A circuit board in a control cabinet stands on four supports, 200 a year in all, and must push on and come off by hand from the front. Measured from the panel's face, the board's underside is at 12 mm and its top at 13.6 mm, with a 4.0 mm hole on the support's axis; an M3 screw comes through the panel from behind on the same axis and reaches up to 8 mm in. Each support must hold the board against a 14 N pull away from the panel, in dry air at 10 to 50 °C, within a 10 mm circle below the board and an 8 mm circle reaching 10 mm above it.

The board must snap on, so the support needs a spring, and 200 a year do not pay for a mould. I sinter it in PA12, lying flat so that the spring bends along the layers.

An 8 mm hexagon, 12 mm high, forms the shoulder and can be gripped while the foot is tapped M3; its 2.5 mm bore is 10 mm deep. A 3.8 mm peg enters the 4.0 mm hole and tapers above the board. One side is cut away, and a 1.3 mm barb hangs there from the tip, free over 6 mm.

The barb catches 0.77 mm of board. As a plain cantilever it strains 3 x 1.3 x 0.77 / (2 x 6²) = 4%, which needs a trial. Its foot slopes at 15° to wedge on the hole's edge, and a tongue in the hole stops it splaying. At 14 N the stem sees 14 x 2.75 / 1.07 - 3 = 33 MPa, against 48 MPa at room temperature but only about 35 MPa at 50 °C. That leaves hardly any margin, so the trial must include the 14 N pull at 50 °C.

CAD program (OpenSCAD, mm):

```openscad
// Post.

$fn = 96;

BOARD_T = 1.6;
POST_HOLE = 4;
POST_FLATS = 8;
POST_LIFT = 12;
PEG_D = 3.8;
PEG_TIP_D = 3.3;
PEG_H = 9;
PEG_FLAT = 0.2;
PEG_ROUND = 1;
BARB_W = 2.4;
BARB_T = 1.3;
BARB_CATCH = 0.8;
BARB_FREE = 6;
BARB_LEAN = 9;
BARB_WEDGE = 15;
TONGUE_W = 1.4;
TONGUE_T = 0.8;
TONGUE_L = 0.8;
TONGUE_GAP = 0.5;
POST_DRILL = 2.5;
POST_DRILL_L = 10;
BOARD_TOP = POST_LIFT + BOARD_T;
eps = 0.01;

top = BOARD_TOP + PEG_H;
root = BOARD_TOP + BARB_FREE;
floor_z = BOARD_TOP - TONGUE_L - TONGUE_GAP;

// A slot with round ends, w long in y and t wide in x.
module slot(w, t) {
    hull()
        for (s = [-1, 1])
            translate([0, s * (w - t) / 2]) circle(d = t);
}

module peg() {
    shoulder = root - BARB_FREE / 2;
    taper = atan((PEG_D - PEG_TIP_D) / 2 / (top - shoulder));
    round_x = PEG_TIP_D / 2 - PEG_ROUND * (1 - sin(taper)) / cos(taper);
    steps = 24;
    rotate_extrude()
        polygon(concat(
            [[0, POST_LIFT - eps], [PEG_D / 2, POST_LIFT - eps], [PEG_D / 2, shoulder]],
            [for (i = [0:steps])
                let (a = taper + (90 - taper) * i / steps)
                [round_x + PEG_ROUND * cos(a), top - PEG_ROUND + PEG_ROUND * sin(a)]],
            [[0, top]]
        ));
}

// The foot is tilted by the wedge angle, the sides follow the lean.
module barb() {
    translate([POST_HOLE / 2, 0, BOARD_TOP])
        multmatrix([
            [cos(BARB_WEDGE), 0, -sin(BARB_LEAN), 0],
            [0, 1, 0, 0],
            [sin(BARB_WEDGE), 0, cos(BARB_LEAN), 0],
            [0, 0, 0, 1]
        ])
        linear_extrude(PEG_H - 1)
            translate([BARB_CATCH - BARB_T / 2, 0]) slot(BARB_W, BARB_T);
}

module post() {
    difference() {
        union() {
            cylinder(r = POST_FLATS / 2 / cos(30), h = POST_LIFT, $fn = 6);
            difference() {
                peg();
                // open room for the barb to fold into, as far as the stem
                rotate([90, 0, 0])
                    linear_extrude(2 * PEG_D, center = true)
                        polygon([[PEG_FLAT, floor_z], [PEG_D, floor_z], [PEG_D, root], [0, root]]);
            }
            // the barb hangs from the tip and wedges on the hole's edge
            barb();
            // a tongue in the hole keeps the barb from splaying
            translate([(PEG_D - TONGUE_T) / 2, 0, BOARD_TOP])
                linear_extrude(2 * TONGUE_L, center = true)
                    slot(TONGUE_W, TONGUE_T);
        }
        // sintered at the tap's core size
        translate([0, 0, -eps]) cylinder(d = POST_DRILL, h = POST_DRILL_L + eps);
    }
}

post();
```
